- Hinge block of an artificial knee, which also grips the knee shaft when weight comes on it.
- Datum: axis of the fixed 16 mm shaft; x backwards, z up. A slit bronze sleeve, 18 mm outside, lines the grip.
- Room between washers: 26.8 mm.
- The thigh's head rocks on an 8 mm pin at (-20.5, 19.5), between ears 12.4 mm apart, and rests at z = 11 ahead of it. The pin pulls up with 6.5 kN.
- A wedge, 14 mm wide, presses down with 6.9 kN at (-10.6, 15.2) to close the grip. It should need little force to start.
- A 4 mm push rod acts on a 3 mm pin at (10.6, -7.5).
- An 8 mm disc-spring stack, with an M3 screw, pulls the head down at x = -33.
- Two rubber pads, 14 × 7.5 mm, meet a ledge at z = -7 when straight. Bending ends at 135 degrees on rubber fixed to the shin's fork, with its face at x = 2, from z = -22.5 to -17.
- A sprung acetal pin in the fork rubs on the block's round outside, 16.2 mm from the axis, with 40 to 100 N, to slow the swing.
- Dust, damp. 100 a year.

The grip must be stiff where force enters and soft where it hinges, in one piece. 42CrMo4, milled from quenched and tempered block, allows both. Paint keeps the damp off; the bores are masked, and so are the jaw's top under the wedge and the acetal pin's track, where paint would crush or rub off. These two stay bare and can rust, so they are checked and wiped dry at each service, but never oiled: oil could creep through the slit to the shaft and weaken the grip.

The block is 26.5 mm wide with an 18 mm bore. An oblique slot and a 1 mm slit open the ring at the front. Behind, the wall thins to a band 2 mm thick, on which the upper jaw hinges, so little of the wearer's weight is lost in bending it. The band sees 370 to 460 MPa at the full load and 280 at a step, so annealed steel won't do: it may yield. The jaw has a rounded crown under the wedge, which keeps the contact in place as it tilts.

The pin's lug is 12 mm wide and 14 mm across: 6500 / ((14 - 8) × 12) = 90 MPa beside the hole on average, and up to about 280 at its edge.

The nose reaches x = -37.5 to carry the head and the spring's pocket. Its screw runs in a slot, since it swings with the head. Pockets 2 mm deep hold the pads. A slot 4.4 mm wide takes the rod, and a heel on the jaw meets the rubber at full bend.

The part in CadQuery (millimetres):

```python
"""Brake clamp."""

import math
import cadquery as cq


def sin(degrees):
    return math.sin(math.radians(degrees))


def cos(degrees):
    return math.cos(math.radians(degrees))


KNEE_RANGE = 135
DOWEL_HOLE = 2.98
REBATE_X = -1
CLAMP_W, CLAMP_R, CLAMP_CREST, NOTCH_X = 26.5, 16.2, 19.5, -4
LINER_D = 18
CLAMP_SLIT_X = -13
CLAMP_SLIT = 1
CLAMP_SLOT = ((-6.3, 4.3), (-12, 7))
CLAMP_SLOT_W = 3
BAND_T, BAND_BLEND = 2, 3.1  # the thin band at the clamp's back, on which its jaw hinges
CROWN, CROWN_R, CROWN_FLOOR, CHANNEL_W, CHANNEL_FLOOR, CHANNEL_R = (-10.6, 15.2), 15, 14.3, 16, 14.8, 2.6  # where the wedge presses the jaw, and the room for its tail
TAPER_ANGLE = 11
NOSE_X, NOSE_Z, STOP_Z, LUG_R, LUG_W = -37.5, -4, 11, 7, 12
PIVOT = (-20.5, 19.5)
PIN_D = 8
PAD_T = 3
STRAIGHT_PAD, PAD_AT, PAD_POCKET = (14, 7.5), (-28, 8.7), 2
APRON_X = -29.3
BRAKE_X = -33
BRAKE_SEAT_Z = 9
BRAKE_HOLES = (8.4, 3.8)
LOCK_HOLE = (4.5, 6)
BRAKE_SLOT = 1.2  # the brake screw swings forward with the head, and is free for 5 degrees
CRANK_R = 13
CRANK_ANGLE = -35
CRANK_SLOT_W = 4.4
CRANK_SLOT_R = 9.8


def turned_back(point, angle):
    """A point (x, z) after this much flexion about the knee's axis."""
    return (point[0] * cos(angle) + point[1] * sin(angle), point[1] * cos(angle) - point[0] * sin(angle))


CRANK = (CRANK_R * cos(CRANK_ANGLE), CRANK_R * sin(CRANK_ANGLE))
CRANK_SLOT_ANGLES = (CRANK_ANGLE, CRANK_ANGLE - 20)


def clamp_body():
    pad, lip, band = REBATE_X + PAD_T, CLAMP_SLIT_X + CLAMP_SLIT / 2, LINER_D / 2 + BAND_T
    heel_root, heel_tip = (turned_back((pad, -math.sqrt(r * r - pad * pad)), -KNEE_RANGE) for r in (band, CLAMP_CREST))
    throat = (-math.sqrt(CLAMP_R**2 - NOSE_Z**2), NOSE_Z)
    x, z = CROWN[0] - CROWN_R * sin(TAPER_ANGLE), CROWN[1] - CROWN_R * cos(TAPER_ANGLE)
    body = (
        cq.Workplane("XZ", origin=(0, CLAMP_W / 2, 0))
        .moveTo(NOSE_X, STOP_Z)
        .lineTo(NOSE_X, NOSE_Z)
        .lineTo(*throat)
        .threePointArc((CLAMP_R * cos(-60), CLAMP_R * sin(-60)), (CLAMP_R, 0))
        .lineTo(band, 0)
        .radiusArc(heel_root, -band)
        .lineTo(*heel_tip)
        .radiusArc((NOTCH_X, math.sqrt(CLAMP_CREST**2 - NOTCH_X**2)), -CLAMP_CREST)
        .lineTo(NOTCH_X, CROWN_FLOOR)
        .lineTo(x + math.sqrt(CROWN_R**2 - (CROWN_FLOOR - z) ** 2), CROWN_FLOOR)
        .radiusArc((lip, z + math.sqrt(CROWN_R**2 - (lip - x) ** 2)), -CROWN_R)
        .lineTo(lip, STOP_Z - 0.5)
        .lineTo(APRON_X, STOP_Z - 0.5)
        .lineTo(APRON_X - 1.5, STOP_Z)
        .close()
        .extrude(CLAMP_W)
    )
    body = body.edges(cq.selectors.NearestToPointSelector((NOSE_X, 0, NOSE_Z))).chamfer(1)
    for (u, v), radius in (
        (throat, 3.5),
        ((band, 0), BAND_BLEND),
        (heel_root, BAND_BLEND),
        ((NOTCH_X, CROWN_FLOOR), 1.6),
        ((lip, STOP_Z - 0.5), 1.6),
    ):
        body = body.edges(cq.selectors.NearestToPointSelector((u, 0, v))).fillet(radius)
    return body


lug = (
    cq.Workplane("XZ", origin=(0, LUG_W / 2, 0))
    .moveTo(PIVOT[0] - LUG_R, PIVOT[1] - 12)
    .hLine(2 * LUG_R)
    .vLine(12)
    .threePointArc((PIVOT[0], PIVOT[1] + LUG_R), (PIVOT[0] - LUG_R, PIVOT[1]))
    .close()
    .extrude(LUG_W)
)
clamp = clamp_body().union(lug)

(slot_x0, slot_z0), (slot_x1, slot_z1) = CLAMP_SLOT
openings = (
    cq.Sketch()
    .circle(LINER_D / 2)
    .push([PIVOT])
    .circle(PIN_D / 2)
    .push([CRANK])
    .circle(DOWEL_HOLE / 2)
    .push([(CLAMP_SLIT_X, slot_z1 + 15)])
    .rect(CLAMP_SLIT, 30)
    .push([((slot_x0 + slot_x1) / 2, (slot_z0 + slot_z1) / 2)])
    .slot(
        math.hypot(slot_x1 - slot_x0, slot_z1 - slot_z0),
        CLAMP_SLOT_W,
        angle=math.degrees(math.atan2(slot_z1 - slot_z0, slot_x1 - slot_x0)),
    )
    .reset()
    .clean()
)
clamp = clamp.cut(cq.Workplane("XZ").placeSketch(openings).extrude(CLAMP_W, both=True))

channel = (
    cq.Workplane("YZ", origin=(NOTCH_X - 2, 0, 0))
    .moveTo(0, (CHANNEL_FLOOR + 25) / 2)
    .rect(CHANNEL_W, 25 - CHANNEL_FLOOR)
    .extrude(30)
    .edges("|X and <Z")
    .fillet(CHANNEL_R)
)
clamp = clamp.cut(channel)

# slot for the extension rod
for angle in CRANK_SLOT_ANGLES:
    clamp = clamp.cut(
        cq.Workplane("XY")
        .box(10, CRANK_SLOT_W, 30, centered=(False, True, True))
        .translate((CRANK_SLOT_R, 0, 0))
        .rotate((0, 0, 0), (0, 1, 0), -angle)
    )

# brake spring and its screw
for width, length, top in ((BRAKE_HOLES[0], 10, BRAKE_SEAT_Z), (BRAKE_HOLES[1], BRAKE_SLOT, STOP_Z)):
    clamp = clamp.cut(
        cq.Workplane("XY", origin=(BRAKE_X - length / 2, 0, NOSE_Z))
        .slot2D(length + width, width)
        .extrude(top - NOSE_Z)
    )

# pockets for the extension bumpers
pockets = (
    cq.Workplane("XY", origin=(0, 0, NOSE_Z))
    .pushPoints([(PAD_AT[0], way * PAD_AT[1]) for way in (-1, 1)])
    .rect(*(size + 0.1 for size in STRAIGHT_PAD))
    .extrude(PAD_POCKET)
    .edges("|Z")
    .fillet(2.1)
)
clamp = clamp.cut(pockets)

# screw that locks the pivot pin
lock = cq.Workplane("XY", origin=(PIVOT[0], 0, NOSE_Z))
clamp = clamp.cut(lock.circle(LOCK_HOLE[0] / 2).extrude(LOCK_HOLE[1] - NOSE_Z))
clamp = clamp.cut(
    cq.Workplane("XY", origin=(PIVOT[0], 0, NOSE_Z)).circle(2).extrude(PIVOT[1] - NOSE_Z)
)

result = clamp
```
